A cold screen surrounds the coldest panels of a cryopump and carries up to 60 W, caught by itself and by the inlet baffle, to a cooled station at 80 K, without touching the vessel, whose bore is 400 mm and, from 31 mm below the station's face, turns in to a dome at a 40 mm radius. From the station's flat face (112 mm across, eight M4 threads on 102 mm, the first 22.5° from a bracket, covered by 0.2 mm of indium foil), the vessel's mouth is 274 mm below, and four baffle brackets are soft soldered to carry heat, and held by 3 mm rivets at 162 and 173 mm, at quarter turns. A 60 mm flange must pass through its middle, and sensor leads pass on a 142 mm radius in line with one bracket; it lives in vacuum, up to 80 °C when warmed, and 300 are needed a year.

Heat must travel down the wall and across the floor, so I use OFHC copper. At 2.5 mm thickness and about 500 W/m·K, 60 W spread evenly round the wall costs at most 7 K along it and 10 K across the floor. Thinner sheet would raise both in proportion.

A round cup open at one end suits spinning, which needs only a mandrel at this volume. The corner has a 30 mm radius, so the sheet is not overstretched and clears the dome by 10 mm; a sharp corner would strike it. The cup is 375 mm inside and 260 mm deep. It stays 10 mm from the vessel's bore, about 8 mm at the rivet heads, and ends 11 mm inside the mouth.

The centre hole is 70 mm, 5 mm clear of the flange all round. Screw, lead and rivet holes are drilled in a jig after spinning. Nickel outside reflects the vessel's heat; black inside, left off where the brackets are soldered, absorbs what enters by the inlet.

The part in build123d (millimetres):

```python
"""Shield, drawn mouth up, with z = 0 on the floor's inner face, 2.7 mm from the station's face.

STATION_1_Z and SPOKE_Z are heights above a level 10 mm below the vessel's mouth.
"""

from math import cos, radians, sin
from build123d import *

CLEAR = {3: 3.4, 4: 4.5, 5: 5.5, 6: 6.6, 8: 9}
SLIP = 0.1
FOIL = 0.2
PORT_R = 142
STATION_1_Z = 284
STATION_1_PCD = 102
SHIELD_D, SHIELD_T, SHIELD_H, SHIELD_R, SHIELD_HOLE, LEAD_HOLE = 375, 2.5, 260, 30, 70, 8
SHIELD_Z = STATION_1_Z - FOIL - SHIELD_T
SPOKE_Z = 37
SPOKE_H = 58
RIVET_D = 3
RIVET_ROWS = (16, 27)
BRACKET_Z = SPOKE_Z + SPOKE_H + FOIL


def polar(r, angle):
    return r * cos(radians(angle)), r * sin(radians(angle))


def circle_of(pcd, count, start=0):
    return [polar(pcd / 2, start + 360 * k / count) for k in range(count)]


CENTRE = [(0, 0)]
SHIELD_HOLES = circle_of(STATION_1_PCD, 8, 22.5)


def flank(r, angle, z):
    return Plane((*polar(r, angle), z), (0, 0, 1), (*polar(1, angle), 0))


def boss(d, z0, z1, at=CENTRE, mode=Mode.ADD):
    with Locations(*[(x, y, (z0 + z1) / 2) for x, y in at]):
        Cylinder(d / 2, abs(z1 - z0), mode=mode)


def bore(d, z0, z1, at=CENTRE):
    boss(d, z0, z1, at, Mode.SUBTRACT)


def hole(d, depth, face, at=CENTRE):
    with Locations(face), Locations(*at):
        Cylinder(d / 2, depth, align=(Align.CENTER, Align.CENTER, Align.MAX), mode=Mode.SUBTRACT)


def mandrel_line(radius, *corners):
    with BuildLine() as line:
        FilletPolyline(*corners, radius=radius)
    return line.wire()


def spun(mandrel, thickness):
    revolve(Plane.XZ * Face(mandrel.offset_2d(thickness, side=Side.RIGHT)), Axis.Z)


def shield_mandrel():
    return mandrel_line(SHIELD_R, (SHIELD_HOLE / 2, 0), (SHIELD_D / 2, 0), (SHIELD_D / 2, SHIELD_H))


def rivet_faces():
    """Where the brackets' rivets pass the shield, which is drawn mouth up."""
    return [flank(SHIELD_D / 2 + SHIELD_T, 90 * k, SHIELD_Z - BRACKET_Z - row) for k in range(4) for row in RIVET_ROWS]


with BuildPart() as part:
    spun(shield_mandrel(), SHIELD_T)
    bore(CLEAR[4], -SHIELD_T, 0, SHIELD_HOLES)
    bore(LEAD_HOLE, -SHIELD_T, 0, [(0, PORT_R)])
    for face in rivet_faces():
        hole(RIVET_D + SLIP, 2 * SHIELD_T, face)

result = part.part
```
